- Job: hold the outer end of the pin through which an actuator lifts a mower's deck. A lever holds the pin's inner end.
- Datum: the axis of a steel cross tube, 22 mm outside, that this part hangs from and turns with.
- Pin: 10 mm, parallel to the tube, 57 mm behind and 34 mm below it in the middle position. Its 18 mm head rests on this part's outer face.
- Sideways: the actuator rod's flank is the inner limit. The tube ends 9 mm outboard of it.
- Load: the lug is nearer the rod than the lever is, so it takes about two thirds of the 2,000 N peak, or 1,350 N, directed forward. At the lowest deck position this acts 51 mm off the tube's axis.
- Outdoors; 1,200 a year.

Only 9 mm of tube stands outside the actuator rod. A 6 mm plate leaves 1 mm of air beside the rod and 2 mm of tube beyond the outer face, which gives the weld a corner to lie in.

The worst moment is 1,350 N × 51 mm = 69 N m at the tube. With the tube welded in, the section there is 32 x 6 mm and the stress 67 MPa, well within S235.

The outline is a band round two circles: 16 mm radius at the tube, and 11 mm at the pin, which backs its 18 mm head all round. Straight flanks join them, so the plate widens as the moment grows. The laser cuts outline and holes together. The tube's hole is 22.3 mm, for an easy fit before welding. The pin's hole is drawn at its finished 10 mm, but the laser must cut it at 9 mm, and the lever's too: both are drilled out and reamed in line after welding, since heat would pull the two apart.

CAD program (FreeCAD, mm):

```python
"""Lever lug. Hangs from the cross tube and carries the outer end of the actuator's pin.
The origin is the pivot that the lever turns on, 49 mm behind the tube's axis and 116 mm below it; +x is to the rear, +y up."""

import math
import FreeCAD as App
import Part
from FreeCAD import Vector

LEVER_EYE = 16
CRANK, HANDLE = (8, 82), (-49, 116)
LINK_PIN_D = 10
CROSS_TUBE_D = 22
WELD_PLAY = 0.3
OUTER_LUG_T = 6
OUTER_LUG_EYE = 11


def turned(radius, degrees, centre):
    return Vector(centre[0] + radius * math.cos(math.radians(degrees)), centre[1] + radius * math.sin(math.radians(degrees)), 0)


def tangents(circles):
    """Outward directions of the straight runs of a band round circles (x, y, r), listed anticlockwise."""
    pairs = zip(circles, [*circles[1:], circles[0]])
    return [math.degrees(math.atan2(b[1] - a[1], b[0] - a[0]) - math.acos((a[2] - b[2]) / math.dist(a[:2], b[:2]))) for a, b in pairs]


def band_face(circles):
    """The face inside a band that lies round circles."""
    ways = tangents(circles)
    edges = []
    for k, (x, y, r) in enumerate(circles):
        after = circles[(k + 1) % len(circles)]
        middle = ways[k - 1] + (ways[k] - ways[k - 1]) % 360 / 2
        start, end = turned(r, ways[k - 1], (x, y)), turned(r, ways[k], (x, y))
        edges.append(Part.Arc(start, turned(r, middle, (x, y)), end).toShape())
        edges.append(Part.LineSegment(end, turned(after[2], ways[k], after)).toShape())
    return Part.Face(Part.Wire(edges))


lug = band_face([(*CRANK, OUTER_LUG_EYE), (*HANDLE, LEVER_EYE)]).extrude(Vector(0, 0, OUTER_LUG_T))
lug = lug.cut(Part.makeCylinder(LINK_PIN_D / 2, OUTER_LUG_T, Vector(*CRANK, 0)))
lug = lug.cut(Part.makeCylinder((CROSS_TUBE_D + WELD_PLAY) / 2, OUTER_LUG_T, Vector(*HANDLE, 0)))

result = lug
Part.show(result)
```
